- Housing of an air-driven vacuum ejector for suction cups. It takes a loose nozzle cartridge and joins it to supply, suction and exhaust.
- Datum: the cartridge's axis, x along the air flow, from the supply port's centre.
- Cartridge from x = 4 to 49.8: 6.4 mm across for the first 11 mm, then 7.9 mm. Each diameter carries an O-ring, the first 1.2 mm and the second 13 mm from its front end. Its suction holes lie at x = 12.
- Silencer with a G1/8 stud, 6 mm long. The stud's end, at x = 50, keeps the cartridge in.
- M5 fittings for supply at x = 0 and suction at x = 12, on the side toward the robot. The ejector must serve blowing left or right.
- Hung by two M3 x 20 screws, 26 mm apart, beside the cartridge.
- Air at 6 bar, peaks of 8.
- 120 a year.

One housing has to blow either way, so the M5 ports go right through it and the screw holes are counterbored on both faces. Turned over, it is its own opposite hand, and a plug closes each unused port end.

It is milled from 6061 bar, 72 x 23 x 18 mm. The G1/8 thread is 9.7 mm across, and its thinnest wall is 3.1 mm. The screws pass 10.5 mm from the axis, clear of the bore by 4.8 mm.

All bores are drilled from the exhaust end in steps: 8 mm past the suction port, 6.5 mm for the cartridge's nose, and 5 mm to the supply. The nose's seal passes the suction port in the wider bore without touching its edge, and the drill's cone then leads it into the narrow one. The supply port lies 16 mm from the closed end.

The model, in build123d:

```python
"""Long ejector."""

import math
from typing import NamedTuple
from build123d import *

CARBIDE, HSS = 140, 118  # drill points
CLEAR = {3: 3.4, 4: 4.5, 5: 5.5, 6: 6.6}
G18 = 9.728
G18_CORE = 8.8
G18_DEPTH = 7
PORT_CORE_L = 9


class Ejector(NamedTuple):
    """The origin is the supply end, and the air flows along x."""
    length: float
    supply: float  # the supply port's x
    nozzle: float
    mixer: float  # 6 to 8 of its diameters long
    cone: float  # the diffuser's length
    outlet: float


LONG_EJECTOR = Ejector(72, 16, 1.5, 3, 12, 5)
EJECTOR_T = 18
EJECTOR_LOW = 8
EJECTOR_HIGH = 15
EJECTOR_HOLES, EJECTOR_HOLES_Y, EJECTOR_CBORE, EJECTOR_SINK, EJECTOR_EDGE = 26, 10.5, 6, 3, 1
VENTURI_AT, NOSE_END, SUCTION_AT = 4, 9, 12  # from the supply port
NOSE_D = 6.5
VENTURI_D = 8
SUPPLY_D = 5
BASE = (Align.CENTER, Align.CENTER, Align.MIN)
X = Vector(1, 0, 0)
Z = Vector(0, 0, 1)


def hole(at, into, d, depth, lead=0, point=0):
    """Cuts a hole from a face: with a lead-in at its mouth, and flat or with a drill's point of that angle at its end."""
    with Locations(Plane(at, z_dir=into)):
        Cylinder(d / 2, depth, align=BASE, mode=Mode.SUBTRACT)
        if lead:
            Cone(d / 2 + lead, d / 2, lead, align=BASE, mode=Mode.SUBTRACT)
        if point:
            with Locations((0, 0, depth)):
                Cone(d / 2, 0, d / 2 / math.tan(math.radians(point / 2)), align=BASE, mode=Mode.SUBTRACT)


def ejector_screws(length):
    return [((length + side * EJECTOR_HOLES) / 2, EJECTOR_HOLES_Y) for side in (-1, 1)]


e = LONG_EJECTOR

half, length = EJECTOR_T / 2, e.length
with BuildPart() as part:
    with Locations((0, -EJECTOR_LOW, 0)):
        Box(length, EJECTOR_LOW + EJECTOR_HIGH, EJECTOR_T, align=(Align.MIN, Align.MIN, Align.CENTER))
    chamfer(part.edges().filter_by(Axis.X), EJECTOR_EDGE)
    hole((length, 0, 0), -X, G18, G18_DEPTH)  # G1/8 for the silencer
    hole((length, 0, 0), -X, G18_CORE, PORT_CORE_L, point=CARBIDE)
    hole((length, 0, 0), -X, VENTURI_D, length - e.supply - NOSE_END, point=HSS)
    hole((e.supply + NOSE_END, 0, 0), -X, NOSE_D, NOSE_END - VENTURI_AT)  # the nose's seal passes the suction ports freely, and the drill's cone leads it in
    hole((e.supply + VENTURI_AT, 0, 0), -X, SUPPLY_D, VENTURI_AT, point=CARBIDE)
    for x in (e.supply, e.supply + SUCTION_AT):  # M5 ports, used from either side
        hole((x, 0, -half), Z, 5, EJECTOR_T)
    for at in ejector_screws(length):
        hole((*at, -half), Z, CLEAR[3], EJECTOR_T)
        for side in (-1, 1):
            hole((*at, side * half), -side * Z, EJECTOR_CBORE, EJECTOR_SINK)

result = part.part
```
